Outer cover for a greeting robot's upper body, with a bay open at rear and sides. Datum: floor, centre line, y rearward; mm.

- Foot at 177: 370 wide, y -171 to 183. Front leans back 10°; roof is 745 up at y 0, rising 9.5° rearward.
- Floor plate top at 180: M3 at (±169, 22), (±58, 165), driven from the bay.
- Neck plate top at 738: 3.5 tapping screws from below at (±45, 96), beside a 50 x 22 oval neck.
- Touch glass 240 x 438 x 3 on 0.5 tape, 72 to 510 up the slope; its flat tail leads inward at its top edge, at x 22. Below it a 2 thick chin panel, a half oval down to 14 up the slope, whose lip carries the glass's lower edge.
- Light 30 x 5, 529 up the slope. Stop button, 19 diameter, at (88, 118). Rear sensors 28 x 11 at 188 and 750 up.
- Separate bay liner: floor 222 up, falling 4°; ceiling 700; back leaning 7°. Its rim reaches 14 below that floor and 10 beyond back and ceiling; its edge overlaps yours.

Transport at -20 °C. 1,000 yearly.

This skin curves at its sides, rear and brow and needs seats, bosses and windows, so I mould it in ABS with a 4 mm wall. One tool replaces many joined panels.

The glass lies in a seat 3.5 mm deep, on ledges 4 mm wide at the sides and 8 at the top. ABS shrinks far more than glass: over 441 mm and 40 degrees it closes each end gap by about 0.7 mm. I leave 1.5 mm at the ends and 1 at the sides.

Four long bosses reach down to the floor plate, each tied to the wall by a rib, with their screw seats in the bay's lower edge. The liner hides them later. Along the bay's floor and roof a lip 3 mm high runs behind the liner's edge and covers the seam.

A 5 mm collar surrounds the neck's opening, which has 0.5 mm of play all round. The light's slot runs straight ahead and the rear windows straight back, so slides can form them.

CAD program (FreeCAD, mm):

```python
"""Body shell."""

import FreeCAD as App
import Part
from FreeCAD import Vector
from math import cos, pi, radians, sin, sqrt, tan

SIDES = (1, -1)  # left, right; the robot drives toward -y
CLEAR = {2: 2.4, 3: 3.4, 4: 4.5, 5: 5.5, 6: 6.6, 10: 10.5}  # clearance holes of metric screws
DRAFT = 1


def pairs(*spots):
    """Each spot and its mirror image across the centre plane."""
    return [(side * x, *rest) for x, *rest in spots for side in SIDES]


def slope(angle):
    return tan(radians(angle))


def tilted(origin, angle):
    """A plane at origin, turned about the x axis."""
    return App.Placement(origin, App.Rotation(Vector(1, 0, 0), angle))


def raised(plane, height):
    """The plane moved along its normal."""
    return plane * App.Placement(Vector(0, 0, height), App.Rotation())


FOOT_Z = 177
SHELL_WALL = 4
LEAN = 10
FOOT_PLAN = dict(half=185, widest=-3, front=-171, nose=145, front_r=38, rear=183, tail=157, rear_bow=27, rear_r=48)
ROOF_Z, ROOF_SLOPE, BROW_R, ROOF_EDGE_R, ROOF_TAPER = 745, 9.5, 40, 10, 7
ROOF_PLAN = dict(half=138, widest=12, nose=128, front_r=11, rear=163, tail=119, rear_bow=10, rear_r=38)
FACE = tilted(Vector(0, FOOT_PLAN["front"], FOOT_Z), 90 - LEAN)  # y runs up the leaning front
ROOF = tilted(Vector(0, 0, ROOF_Z), ROOF_SLOPE)
BAY_FLOOR, BAY_FALL, BAY_CEILING, BAY_BACK, BAY_LEAN = 222, 4, 700.5, -127, 7  # floor and ceiling at y = 0, back at z = 0
BAY_LOW_R, BAY_HIGH_R = 95, 70
RIM = 10
RIM_FLOOR = 14
LAP_IN, LAP_H, LAP_FLOOR, LAP_LANDING, LAP_ROOF = 2.7, 3, 10, 158, 80  # the shell's lip behind the liner's edge: inset, height, and the y at which its runs begin
PANEL_W, CHIN_T, CHIN_GAP = 240, 2, 0.5
DISPLAY_LOW, DISPLAY_TOP, CHIN_LOW = 72, 510, 14  # up the face
GLASS_T, TAPE_T, SIDE_PLAY, END_PLAY = 3, 0.5, 1, 1.5  # at -20 C the shell takes back 0.4 at each side and 0.75 at each end
LEDGE, END_LEDGE, LEDGE_T, LEDGE_ROOT, LEDGE_RAMP = 4, 8, 2, 2, 10  # the glass is taped on a ledge all round, whose lower side is the chin's lip
GLASS_SEAT, SEAT_HALF, SEAT_LOW, SEAT_TOP = GLASS_T + TAPE_T, PANEL_W / 2 + SIDE_PLAY, DISPLAY_LOW - END_PLAY, DISPLAY_TOP + END_PLAY
LEDGE_BACK, SEAT_DRAFT = GLASS_SEAT + LEDGE_T, 4  # on the leaning face, that leaves 0.7 degrees along the mould's pull
TAIL_X, TAIL_NOTCH = 22, 12  # the glass's flat tail passes the upper ledge here
LIGHT_AT, LIGHT_W, LIGHT_H = 529, 30, 5
LIGHT = tilted(FACE.multVec(Vector(0, LIGHT_AT, 0)), 90)
EYE_W, EYE_H, EYE_HEIGHTS = 28, 11, (188, 750)  # the rear infrared windows
EYE_REACH = 150
STOP_AT = (88, 119)  # on the roof
NECK_Y, NECK_W, NECK_T = 96, 50, 22
COLLAR, COLLAR_H, COLLAR_IN = (72, 43), 5, 5
LIP_H = 2.5
SHELL_SCREWS = dict(side=pairs((169, 22)), rear=pairs((58, 165)))  # driven from above, through the open bay
FLOOR_T = 3
FLOOR_TOP = FOOT_Z + FLOOR_T
NECK_FOOT, ROOF_SCREWS = 738, pairs((45, NECK_Y))
BOSS_D, BOSS_PILOT = 8, 2.8  # for 3.5 tapping screws
BUTTON = dict(barrel=19, head=22, head_h=2, face=16, travel=2.5, thread=12, depth=21, tab=6, nut=22)


def flip(v):
    return Vector(-v.x, v.y, v.z)


def plan(half, widest, front, nose, front_r, rear, tail, rear_bow, rear_r, inset=0):
    """A plan of a straight front and three bowed sides with round corners."""
    behind = rear - rear_bow
    side = Part.Circle(Vector(nose, front, 0), Vector(half, widest, 0), Vector(tail, behind, 0))
    back = Part.Circle(Vector(tail, behind, 0), Vector(0, rear, 0), Vector(-tail, behind, 0))
    side_c, back_c = side.Center, back.Center

    # centres of the round corners
    rise = front + front_r - side_c.y
    front_c = side_c + Vector(sqrt((side.Radius - front_r) ** 2 - rise ** 2), rise, 0)
    reach, span = side.Radius - rear_r, (back_c - side_c).Length
    along = (reach ** 2 - (back.Radius - rear_r) ** 2 + span ** 2) / (2 * span)
    u = (back_c - side_c) * (1 / span)
    rear_c = side_c + u * along + Vector(-u.y, u.x, 0) * sqrt(reach ** 2 - along ** 2)

    # directions in which the arcs meet
    ahead = Vector(0, -1, 0)
    to_front = (front_c - side_c).normalize()
    to_rear = (rear_c - side_c).normalize()
    to_back = (rear_c - back_c).normalize()
    right = [
        (front_c, front_r, ahead, to_front),
        (side_c, side.Radius, to_front, to_rear),
        (rear_c, rear_r, to_rear, to_back),
    ]
    left = [(flip(c), r, flip(b), flip(a)) for c, r, a, b in reversed(right)]
    start = front_c + ahead * (front_r - inset)
    edges = [Part.LineSegment(flip(start), start).toShape()]
    for c, r, a, b in right + [(back_c, back.Radius, to_back, flip(to_back))] + left:
        r = r - inset
        middle = (a + b).normalize()
        edges.append(Part.Arc(c + a * r, c + middle * r, c + b * r).toShape())
    return Part.Wire(edges)


def slot(width, height, x=0, y=0):
    """A slot of the given overall size about (x, y)."""
    a, r = (width - height) / 2, height / 2
    p1, p2 = Vector(x - a, y - r, 0), Vector(x + a, y - r, 0)
    p3, p4 = Vector(x + a, y + r, 0), Vector(x - a, y + r, 0)
    return Part.Wire([
        Part.LineSegment(p1, p2).toShape(),
        Part.Arc(p2, Vector(x + a + r, y, 0), p3).toShape(),
        Part.LineSegment(p3, p4).toShape(),
        Part.Arc(p4, Vector(x - a - r, y, 0), p1).toShape(),
    ])


def across(half, *points):
    """A side view of (y, z) points, extruded to both sides."""
    corners = [Vector(-half, y, z) for y, z in points]
    return Part.Face(Part.makePolygon(corners + corners[:1])).extrude(Vector(2 * half, 0, 0))


def tower(inset=0):
    """The body before the bay is cut out: it tapers from the foot to the brow, and rounds over into the sloping roof."""
    turn = LEAN + ROOF_SLOPE
    corner = (FOOT_PLAN["front"] + (ROOF_Z - FOOT_Z) * slope(LEAN)) * cos(radians(LEAN)) / cos(radians(turn))
    centre, edge = corner + BROW_R * slope((90 - turn) / 2), ROOF_EDGE_R - inset
    sections = []
    for angle in (turn + (87 - turn) * k / 17 for k in range(18)):
        deep = BROW_R - (BROW_R - inset) * sin(radians(angle))
        rounding = edge - sqrt(edge ** 2 - max(ROOF_EDGE_R - deep, 0) ** 2)
        narrow = rounding + (BROW_R * (1 - sin(radians(turn))) - deep) * slope(ROOF_TAPER)
        row = dict(ROOF_PLAN, front=centre - (BROW_R - inset) * cos(radians(angle)) - inset, rear=ROOF_PLAN["rear"] - rounding)
        row.update({k: ROOF_PLAN[k] - narrow for k in ("half", "nose", "tail")})
        sections.append(plan(**row, inset=inset).transformed(raised(ROOF, -deep).toMatrix()))
    foot = plan(**FOOT_PLAN, inset=inset).translated(Vector(0, 0, FOOT_Z))
    form = Part.makeLoft([foot, sections[0]], True, True)
    form = form.fuse(Part.makeLoft(sections, True, False, False, 8))
    if inset:
        form = form.fuse(Part.Face(foot).extrude(Vector(0, 0, -LIP_H)))
    return form


def bay_floor(y, rim=0):
    return BAY_FLOOR - rim - y * slope(BAY_FALL)


def bay_back(z, rim=0):
    return BAY_BACK - rim + z * slope(BAY_LEAN)


def bay_ceiling(y, rim=0):
    return BAY_CEILING + rim + y * slope(ROOF_SLOPE)


def bay(rim=0, floor_rim=0, reach=260):
    """The room of the bay right across the body, grown by rim at its back and ceiling and by floor_rim at its floor."""
    low = bay_back(bay_floor(0, floor_rim), rim) / (1 + slope(BAY_FALL) * slope(BAY_LEAN))
    high = bay_back(bay_ceiling(0, rim), rim) / (1 - slope(ROOF_SLOPE) * slope(BAY_LEAN))
    room = across(reach, (low, bay_floor(low, floor_rim)), (reach, bay_floor(reach, floor_rim)),
                  (reach, bay_ceiling(reach, rim)), (high, bay_ceiling(high, rim)))
    for y, r in ((low, BAY_LOW_R + rim), (high, BAY_HIGH_R + rim)):
        room = room.makeFillet(r, [e for e in room.Edges if abs(e.CenterOfMass.y - y) < 0.01])
    return room


def landing(y):
    """The height of the floor's lip on its two almost level runs, where the shell's screws seat."""
    start, high = (LAP_FLOOR, 0) if y < LAP_LANDING else (LAP_LANDING, LAP_H)
    return bay_floor(start, RIM_FLOOR) + high - (y - start) * slope(DRAFT / 2)


def shell_opening(inset=LAP_IN):
    """What the shell leaves to the liner; round the rear of floor and roof a lip stays, which grows out of the seam so that the slide draws."""
    rear = FOOT_PLAN["rear"] + RIM
    floor_full = LAP_FLOOR + LAP_H / (slope(BAY_FALL) - slope(DRAFT / 2))
    roof_full = LAP_ROOF + LAP_H / (slope(ROOF_SLOPE) - slope(DRAFT / 2))
    roof_start = 2 * LAP_ROOF - roof_full
    floor_lip = across(rear, (0, FLOOR_TOP), (rear, FLOOR_TOP), *[(y, landing(y)) for y in (rear, LAP_LANDING, floor_full, 0)])
    roof_lip = across(rear, (roof_start, bay_ceiling(roof_start, RIM + LAP_H)), (roof_full, bay_ceiling(roof_full, RIM - LAP_H)),
                      (rear, bay_ceiling(rear, RIM - LAP_H)), (rear, bay_ceiling(rear, RIM + LAP_H)))
    body = tower(inset)
    return bay(RIM, RIM_FLOOR).cut(floor_lip.common(body)).cut(roof_lip.common(body))


def chin_outline(inset=0, top=SEAT_LOW):
    """The chin's recess in the face, under the glass's."""
    half = SEAT_HALF - inset
    ellipse = Part.Ellipse(Vector(0, top, 0), half, top - CHIN_LOW + CHIN_GAP - inset)
    bow = Part.ArcOfEllipse(ellipse, pi, 2 * pi).toShape()
    return Part.Face(Part.Wire([bow, Part.LineSegment(Vector(half, top, 0), Vector(-half, top, 0)).toShape()]))


def pane(half, low, top, x=0):
    """A rectangle on the face."""
    return Part.makePlane(2 * half, top - low, Vector(x - half, low, 0))


def post(x, y, z, d, height, draft=DRAFT, way=1):
    """A boss or core pin that stands at a spot, up or down (way -1), and narrows toward its tip."""
    return Part.makeCone(d / 2, d / 2 - height * slope(draft), height, Vector(x, y, z), Vector(0, 0, way))


def rib(x, y, height):
    """A rib from a boss to the wall, which widens upward."""
    grow = height * slope(DRAFT / 2)
    wires = []
    for z, g in ((0, 0), (height, grow)):
        x1, x2, w = -g, BOSS_D * 2 + g, SHELL_WALL / 4 + g
        wires.append(Part.makePolygon([Vector(x1, -w, z), Vector(x2, -w, z), Vector(x2, w, z), Vector(x1, w, z), Vector(x1, -w, z)]))
    angle = 90 if abs(x) < y else 90 - 90 * x / abs(x)
    place = App.Placement(Vector(x, y, FLOOR_TOP + 1), App.Rotation(Vector(0, 0, 1), angle))
    return Part.makeLoft(wires, True, True).transformed(place.toMatrix())


def collar(inset=0):
    at = NECK_Y / cos(radians(ROOF_SLOPE))
    wires = []
    for z in (-1 - inset - (inset > 0), COLLAR_H - inset):
        narrow = 2 * (z * COLLAR_IN / COLLAR_H + inset * sqrt(2))
        wires.append(slot(COLLAR[0] - narrow, COLLAR[1] - narrow, 0, at).transformed(raised(ROOF, z).toMatrix()))
    return Part.makeLoft(wires, True, True)


def window(outline, deep):
    """An outline on the face, sunk so deep."""
    return outline.extrude(Vector(0, 0, deep + 1)).transformed(raised(FACE, -deep).toMatrix())


def face_openings():
    """The seats of chin and glass, the ways through their ledges, and the notch for the glass's tail."""
    low, top = SEAT_LOW - LEDGE_ROOT, DISPLAY_TOP - END_LEDGE
    through = [chin_outline(SIDE_PLAY + LEDGE, low), pane(PANEL_W / 2 - LEDGE, low, top), pane(TAIL_NOTCH / 2, top, SEAT_TOP, TAIL_X)]
    mouth = SEAT_HALF + (GLASS_SEAT + 1) * slope(SEAT_DRAFT)
    corners = [Vector(x, SEAT_TOP, z) for x, z in ((-SEAT_HALF, -GLASS_SEAT), (SEAT_HALF, -GLASS_SEAT), (mouth, 1), (-mouth, 1))]
    seat = Part.Face(Part.makePolygon(corners + corners[:1])).extrude(Vector(0, SEAT_LOW - SEAT_TOP, 0))
    seat = seat.transformed(FACE.toMatrix())
    return [window(chin_outline(), CHIN_T), seat, *[window(outline, LEDGE_BACK + 1) for outline in through]]


def ledge_pad():
    """The wall is set back behind the glass's seat; above it the pad runs out on a ramp, so that the core draws."""
    low, top = SEAT_LOW - LEDGE_ROOT, SEAT_TOP + LEDGE_ROOT / 2
    backing = across(SEAT_HALF + LEDGE_ROOT, (low, -GLASS_SEAT), (low, -LEDGE_BACK), (top, -LEDGE_BACK),
                     (top + LEDGE_RAMP, -SHELL_WALL), (top + LEDGE_RAMP, -GLASS_SEAT))
    return backing.transformed(FACE.toMatrix())


def light_slot(reach=2 * SHELL_WALL):
    """It is open straight ahead."""
    opening = Part.Face(slot(LIGHT_W + 0.3, LIGHT_H + 0.3)).extrude(Vector(0, 0, reach))
    return opening.transformed(raised(LIGHT, -SHELL_WALL - 1).toMatrix())


fixings = SHELL_SCREWS["side"] + SHELL_SCREWS["rear"]
shell = tower().fuse(collar()).removeSplitter()
shell = shell.cut(tower(SHELL_WALL)).cut(collar(SHELL_WALL - 1))

bosses = []
for x, y in fixings:  # each tied to the wall by a rib
    high = bay_floor(y) - FLOOR_TOP
    bosses.append(post(x, y, FLOOR_TOP + high, BOSS_D + 0.6, high, DRAFT / 2, -1))
    bosses.append(rib(x, y, high))
for x, y in ROOF_SCREWS:
    high = ROOF_Z + y * slope(ROOF_SLOPE) - NECK_FOOT
    bosses.append(post(x, y, NECK_FOOT + high, BOSS_D + 0.6, high, DRAFT / 2, -1))
bosses = ledge_pad().multiFuse(bosses).common(tower(SHELL_WALL / 2))
shell = shell.fuse(bosses).removeSplitter()
shell = shell.cut(shell_opening())

for x, y in fixings:
    shell = shell.cut(post(x, y, FOOT_Z, CLEAR[3] + 0.9, bay_floor(y) - FOOT_Z, DRAFT / 2))
for x, y in ROOF_SCREWS:
    shell = shell.cut(post(x, y, NECK_FOOT, BOSS_PILOT + 0.1, ROOF_Z + y * slope(ROOF_SLOPE) - SHELL_WALL - NECK_FOOT, DRAFT / 4))
for opening in (*face_openings(), light_slot()):
    shell = shell.cut(opening)
for z in EYE_HEIGHTS:
    eye = Part.Face(slot(EYE_W + 0.3, EYE_H + 0.3)).transformed(tilted(Vector(0, EYE_REACH, z), 90).toMatrix())
    shell = shell.cut(eye.extrude(Vector(0, FOOT_PLAN["rear"] + 1 - EYE_REACH, 0)))
neck = Part.Face(slot(NECK_W + 1, NECK_T + 1, 0, NECK_Y)).extrude(Vector(0, 0, BROW_R))
shell = shell.cut(neck.translated(Vector(0, 0, NECK_FOOT)))
stop = ROOF.multVec(Vector(*STOP_AT, -SHELL_WALL / 2))
shell = shell.cut(Part.makeCylinder(BUTTON["barrel"] / 2 + 0.5, BROW_R, Vector(stop.x, stop.y, NECK_FOOT)))

result = shell.removeSplitter()
Part.show(result)
```
